Design the rear half of the round outer cover of a robot's base. Heights are from the floor, radii from the upright axis.

It reaches from 72 to 254 mm and meets the front half on the plane across the axis. A flat cover of 219 mm radius lies inside, near the top. The base plate, of 216 mm radius, lies inside from 90 to 96 mm up. Outside, a 2 mm trim strip is bonded on and must stay within 225 mm.

Four screw bosses are bonded inside, 56 degrees to each side of the rear, at 118 and 211 mm. Each has a 19.8 mm spigot that centres it in the wall, and a plug later hides the screw.

A service panel stands behind the cover, 209 mm from the axis. Its charging contacts, fuses, switch and sockets fill a field 76 mm wide, from 120 to 227 mm up, and must stay open to dock and user. The robot may back into something with 134 N. It is wiped with disinfectant. Annual quantity: 200.

A half drum this large, 200 times a year, suits vacuum forming: one tool, with the openings routed afterwards. The material is ASA, painted white. Drawn off sideways, a half cylinder frees itself from the tool, as its walls turn parallel only at the seam.

The outer radius is 222.5 mm. With a glue line and the 2 mm trim it comes to 224.6 mm, inside the limit. A 3 mm wall leaves 0.5 mm to the flat cover within. At the seam this half stops 0.25 mm short of the middle plane, so the halves do not grind.

Four 20 mm holes centre the bosses by their spigots and let the screws in from outside. A push close to the bosses is carried by them. At the middle of the rear they are some 180 mm away to each side, and the wall bends inward: above the opening it comes to rest on the flat cover after 0.5 mm, below it on the base plate after 3.5 mm at most.

The rear opening is 84 × 120 mm with 8 mm corners, from 116 to 236 mm up. That leaves 4 mm or more round everything on the panel.

CAD program (FreeCAD, mm):

```python
"""Rear shell. z = 0 is its lower edge, 72 mm over the floor, and the robot's rear is toward -y."""

import FreeCAD as App
import Part
from FreeCAD import Vector

shell_r, wall, shell_z, shell_top, seam_gap = 222.5, 3, 72, 254, 0.5
hatch_w, hatch_h, hatch_z, hatch_r = 84, 120, 176, 8  # opening for the service panel
bracket_bearings = (-56, 56)
plug_d = 20
plug_heights = (118, 211)


def radial(r, bearing, z):
    """A place whose z axis points away from the robot's axis, with its y axis up."""
    turn = App.Placement(Vector(0, 0, 0), App.Rotation(Vector(0, 0, 1), bearing))
    return turn * App.Placement(Vector(0, -r, z), App.Rotation(Vector(1, 0, 0), 90))


def half_shell():
    height = shell_top - shell_z
    shell = Part.makeCylinder(shell_r, height).cut(Part.makeCylinder(shell_r - wall, height))
    front = Part.makeBox(3 * shell_r, 2 * shell_r, 2 * height,
                         Vector(-1.5 * shell_r, -seam_gap / 2, -height / 2))
    shell = shell.cut(front)
    for a in bracket_bearings:
        for z in plug_heights:
            hole = Part.makeCylinder(plug_d / 2, 3 * wall, Vector(0, 0, -2 * wall))
            hole.Placement = radial(shell_r, a, z - shell_z)
            shell = shell.cut(hole)
    return shell


def make_rear_shell():
    hatch = Part.makeBox(hatch_w, shell_r, hatch_h,
                         Vector(-hatch_w / 2, -shell_r - wall, hatch_z - shell_z - hatch_h / 2))
    corners = [e for e in hatch.Edges if abs(e.BoundBox.YLength - shell_r) < 0.01]
    hatch = hatch.makeFillet(hatch_r, corners)
    return half_shell().cut(hatch)


result = make_rear_shell()
Part.show(result)
```
